Each leg of a running robot hangs from a yaw drive by a bracket, which holds the roll drive behind the hip. Datum: where the vertical yaw axis crosses the roll axis; x forward, z up, mm.

- Yaw output: face at z = 103.5 looking down, six M6 threads on a 56 circle, spigot 19.92, a 5 mm dowel at x = 24. The seal takes a 76 mm shaft. The pelvis ends at z = 97, and the heads of the yaw drive's eight M4 screws, on a 99 circle, at z = 93.
- Roll drive: 107 across, mounting face at x = -36, body behind it. Pilot 87.88, eight M4 on 99, two 5 mm dowels on 99, at 45° to the vertical, the upper one toward the robot's right in both legs.
- The next link turns ahead of x = -23. Its back reaches 56 from the roll axis, and the 107 mm drive that it carries, centred on x = 39.5, reaches 82.
- Loads: 1.3 kN upward at x = 39.5, with 220 N m about the roll axis and 220 N m about the cross axis.
- 400 a year, half of them for each side.

The load turns a right angle here, from a level plate under the yaw drive to an upright one in front of the roll drive. I mill both from one block of 7075, so that no joint lies in that corner.

The level plate is 8 mm thick under a 76 mm boss. A cove of 22 mm radius leads it into the upright. The upright's flange is 5 mm thick round the roll drive's pilot, and an arched wall of 3.2 mm runs back over the drive's upper half and stiffens it.

Three 18 mm windows save weight above the arch. Across them 35 mm of width is left, about 31.6 deep. There 1.3 kN at 86 mm and the 220 N m about the cross axis add up to 332 N m, or 57 MPa; the 220 N m about the roll axis adds about 9.

The roll drive's dowels lie alike in both legs, so one piece serves either; the flange's other two dowel holes stay empty. The sloping back is cut on an angle plate.

CAD program (CadQuery, mm):

```python
"""Hip bracket. Hangs from the yaw output and holds the roll unit behind the hip."""

import math
import cadquery as cq

HIP_DOWN = 174
LEAD = 0.4  # lead-in chamfer
CLOSE = 0.02  # by which a bearing's seat is tight, and a journal or dowel slides
CLEAR = {2.5: 2.9, 3: 3.4, 4: 4.5, 5: 5.5, 6: 6.6}
COUNTERBORE = {2.5: 5.2, 3: 6.2, 4: 8, 5: 10, 6: 11.5}
LIP = 1.5  # from the mounting face to the output face


class LARGE:
    od = 107
    pilot, mount_circle, mount_screw, mount_count, flange = 88, 99, 4, 8, 5
    mount_dowel, dowel_angle = (5, 20), 45
    boss, boss_long, spigot = 76, 11.5, 20
    out_circle, out_screw, grip, dowel, dowel_at = 56, 6, 5.5, 5, 24


class PELVIS:
    seat = -72


class BRACKET:
    face, back, under, half = -36, -64, 84, 38
    slope = ((-46, 92), (-64, 66))
    cove = 22
    window, window_d = ((-24, 68), (0, 71), (24, 68)), 18


SADDLE_WALL, SADDLE_PLAY = 3.5, 0.3
FAR = 500  # through all

u, b = LARGE, BRACKET
output_face = HIP_DOWN + PELVIS.seat + LIP
top, front, outer = output_face - u.boss_long, b.face + u.flange, u.od / 2 + SADDLE_WALL

# The saddle's sides are tangent to its round and to corners of radius 4 at the top
corner, corner_r = b.half - 3, 4
angle = math.atan2(top, corner) - math.acos((outer - corner_r) / math.hypot(corner, top))
side_y, side_z = outer * math.cos(angle), outer * math.sin(angle)
top_y = (outer - top * math.sin(angle)) / math.cos(angle)

bracket = (
    cq.Workplane("YZ", origin=(b.back, 0, 0))
    .moveTo(-side_y, side_z)
    .threePointArc((0, -outer), (side_y, side_z))
    .lineTo(top_y, top)
    .lineTo(-top_y, top)
    .close()
    .extrude(front - b.back)
)
slope = cq.Workplane("XZ").polyline([*b.slope, (b.back, top)]).close().extrude(FAR, both=True)
bracket = bracket.cut(slope)

# Room for the roll unit, open below
saddle = cq.Workplane("YZ", origin=(b.back, 0, 0))
bracket = bracket.cut(saddle.circle(u.od / 2 + SADDLE_PLAY).extrude(b.face - b.back))
bracket = bracket.cut(saddle.center(0, -FAR / 2).rect(2 * FAR, FAR).extrude(b.face - b.back))

# The corner through which the whole leg's load passes.
cove_mid = b.cove * math.sqrt(0.5)
cove = (
    cq.Workplane("XZ")
    .moveTo(front, b.under)
    .lineTo(front, b.under - b.cove)
    .threePointArc(
        (front + b.cove - cove_mid, b.under - b.cove + cove_mid),
        (front + b.cove, b.under),
    )
    .close()
    .extrude(b.half, both=True)
)
windows = cq.Workplane("YZ").pushPoints(b.window).circle(b.window_d / 2).extrude(FAR, both=True)
bracket = bracket.union(cove).cut(windows)

# The round boss that goes through a unit's seal and clamps its bearing's inner ring.
boss = (
    cq.Workplane("XY", origin=(0, 0, top))
    .circle(u.boss / 2)
    .extrude(u.boss_long)
    .faces(">Z")
    .edges()
    .chamfer(LEAD)
)
plate = (
    cq.Workplane("XY", origin=(0, 0, b.under))
    .moveTo(front, -b.half)
    .lineTo(0, -b.half)
    .threePointArc((b.half, 0), (0, b.half))
    .lineTo(front, b.half)
    .close()
    .extrude(top - b.under)
)
bracket = bracket.union(boss).union(plate)

# Pilot bore, dowel hole and counterbored bolt circle in such a boss.
output = cq.Workplane("XY", origin=(0, 0, output_face))
cove_end = b.under - b.cove
below = cq.Workplane(cq.Plane(origin=(0, 0, cove_end), xDir=(1, 0, 0), normal=(0, 0, -1)))
bracket = (
    bracket.copyWorkplane(output)
    .cskHole(u.spigot, u.spigot + 2 * LEAD, 90)
    .copyWorkplane(output)
    .pushPoints([(u.dowel_at, 0)])
    .hole(u.dowel, u.dowel + 1.5)
    .copyWorkplane(below)
    .polarArray(u.out_circle / 2, 30, 360, 6)
    .cboreHole(CLEAR[u.out_screw], COUNTERBORE[u.out_screw], output_face - u.grip - cove_end)
)

# The pilot bore and bolt circle by which a flange holds a unit, and holes for its two dowels in either hand.
roll_seat = cq.Workplane(cq.Plane(origin=(b.face, 0, 0), xDir=(0, -1, 0), normal=(-1, 0, 0)))
bracket = (
    bracket.copyWorkplane(roll_seat)
    .cskHole(u.pilot, u.pilot + 2 * LEAD, 90)
    .copyWorkplane(roll_seat)
    .polarArray(u.mount_circle / 2, 180 / u.mount_count, 360, u.mount_count)
    .hole(CLEAR[u.mount_screw], u.flange)
    .copyWorkplane(roll_seat)
    .polarArray(u.mount_circle / 2, u.dowel_angle, 360, 4)
    .hole(u.mount_dowel[0] + CLOSE, u.flange)
)

result = bracket
```
